A quadcopter's camera hangs between two of these upright plates, one on each side. Dimensions are from the frame's centre (nose towards -x) and from the top of its bottom plate.

The part stands between the bottom plate and a top plate 35 mm above it, kept apart by posts accurate to 0.02 mm. Both plates are 2 mm thick and have a slot 5.05 x 2.1 mm at x = -31.5. There is no room for screws into either, and the part mustn't rattle.

The camera weighs 15 g; allow 20 g of shock, or 3 N. An M2 side screw at x = -33.5, height 19.5, is its pivot. A second M2 screw, 6.3 mm directly above when level, clamps it at any tilt from 0 to 50 degrees up.

A post ends at x = -37 in front. Behind, stay ahead of x = -25 up to 8 mm high, and of x = -18.5 above that. It is used outdoors. Make 4,000 a year.

With no screws allowed, the frame itself has to grip the plate. A 5 mm tab at top and bottom locates it in the slots. Behind the tabs the shoulders are 35.08 mm apart, 0.08 more than the posts, so the two frame plates spring onto them. This height must be held to 0.02 mm, like the posts: the ±0.1 mm usual in routing could lose the whole 0.08. I estimate at least 25 N of squeeze, which holds about 10 N by friction, to be tested, against the 3 N shock. The front shoulders stand back 0.15 mm at each end, so that they don't lift the frame plates off the nearby post.

The slots set the sheet at 2 mm. I rout it from 7075-T6 and anodise it. Reliefs of 1.6 mm beside the tabs take the cutter's radius out of the corners, so that the shoulders can seat.

A 2.2 mm hole takes the pivot screw. The curved slot, 3 mm wide on a 6.3 mm radius, takes the clamp screw and reaches level to within half a degree. The foot is 10 mm wide to clear what lies behind it; higher up the plate widens to 15.5 mm, leaving 2.4 mm of metal behind the slot.

CAD program (FreeCAD, mm):

```python
"""Camera plate. Drawn flat: y is the height above the bottom plate."""

import math

import FreeCAD as App
import Part
from FreeCAD import Vector

PLATE_T = 2
LEAD_IN = 0.3  # chamfer at the ends of the tabs
STANDOFF_L = 35
CAMERA_FRONT_X, CAMERA_FOOT_X, CAMERA_BACK_X = -36.3, -26.3, -20.8
CAMERA_KNEE, CAMERA_SHOULDER = (9.5, 10), (24.5, 20)  # height and radius of the back edge's two bends
CAMERA_PIVOT, CAMERA_HOLE_D = (-33.5, 19.5), 2.2  # M2; the camera tilts from 0 to 50 degrees
TILT_SLOT_R, TILT_SLOT_W, TILT_SLOT_FROM, TILT_SLOT_ARC = 6.3, 3, -35, 120  # for the camera's upper side screw
TAB_X, TAB_W, TAB_H, RELIEF_D = -31.5, 5, 1.8, 1.6  # tabs, and the diameter of the reliefs beside them
CAMERA_NIP, FRONT_SHOULDER_DROP = 0.08, 0.15
CAMERA_PLATE_H = STANDOFF_L + CAMERA_NIP


def lines(*points):
    """Straight edges through points (x, y)."""
    return Part.makePolygon([Vector(x, y, 0) for x, y in points]).Edges


def relief(x, y, side):
    """A half circle from x to x + RELIEF_D at height y, bulging up (side 1) or down (side -1)."""
    r = RELIEF_D / 2
    return Part.Arc(Vector(x, y, 0), Vector(x + r, y + side * r, 0), Vector(x + RELIEF_D, y, 0)).toShape()


def arc_slot(center, radius, width, start, end):
    """A face along an arc about center, with round ends."""
    def end_center(angle):
        a = math.radians(angle)
        return center + Vector(radius * math.cos(a), radius * math.sin(a), 0)

    up = Vector(0, 0, 1)
    return Part.Face(Part.Wire([
        Part.makeCircle(radius + width / 2, center, up, start, end),
        Part.makeCircle(width / 2, end_center(end), up, end, end + 180),
        Part.makeCircle(radius - width / 2, center, up, start, end),
        Part.makeCircle(width / 2, end_center(start), up, start + 180, start + 360),
    ]))


height, drop = CAMERA_PLATE_H, FRONT_SHOULDER_DROP
left, right = TAB_X - TAB_W / 2, TAB_X + TAB_W / 2
bottom, top = -TAB_H, height + TAB_H

edges = []
# bottom tab
edges += lines((right, 0), (right, bottom + LEAD_IN), (right - LEAD_IN, bottom),
               (left + LEAD_IN, bottom), (left, bottom + LEAD_IN), (left, drop))
edges.append(relief(left - RELIEF_D, drop, 1))
# front edge
edges += lines((left - RELIEF_D, drop), (CAMERA_FRONT_X, drop),
               (CAMERA_FRONT_X, height - drop), (left - RELIEF_D, height - drop))
edges.append(relief(left - RELIEF_D, height - drop, -1))
# top tab
edges += lines((left, height - drop), (left, top - LEAD_IN), (left + LEAD_IN, top),
               (right - LEAD_IN, top), (right, top - LEAD_IN), (right, height))
edges.append(relief(right, height, -1))
# back edge
edges += lines((right + RELIEF_D, height), (CAMERA_BACK_X, height), (CAMERA_BACK_X, CAMERA_SHOULDER[0]),
               (CAMERA_FOOT_X, CAMERA_KNEE[0]), (CAMERA_FOOT_X, 0), (right + RELIEF_D, 0))
edges.append(relief(right, 0, 1))

plate = Part.Face(Part.Wire(edges)).extrude(Vector(0, 0, PLATE_T))

for x, (y, radius) in ((CAMERA_BACK_X, CAMERA_SHOULDER), (CAMERA_FOOT_X, CAMERA_KNEE)):
    middle = Vector(x, y, PLATE_T / 2)
    bend = [e for e in plate.Edges if (e.CenterOfMass - middle).Length < 0.001]
    plate = plate.makeFillet(radius, bend)

pivot = Vector(*CAMERA_PIVOT, 0)
slot = arc_slot(pivot, TILT_SLOT_R, TILT_SLOT_W, TILT_SLOT_FROM, TILT_SLOT_FROM + TILT_SLOT_ARC)
plate = plate.cut(slot.extrude(Vector(0, 0, PLATE_T)))
plate = plate.cut(Part.makeCylinder(CAMERA_HOLE_D / 2, PLATE_T, pivot))

result = plate
Part.show(result)
```
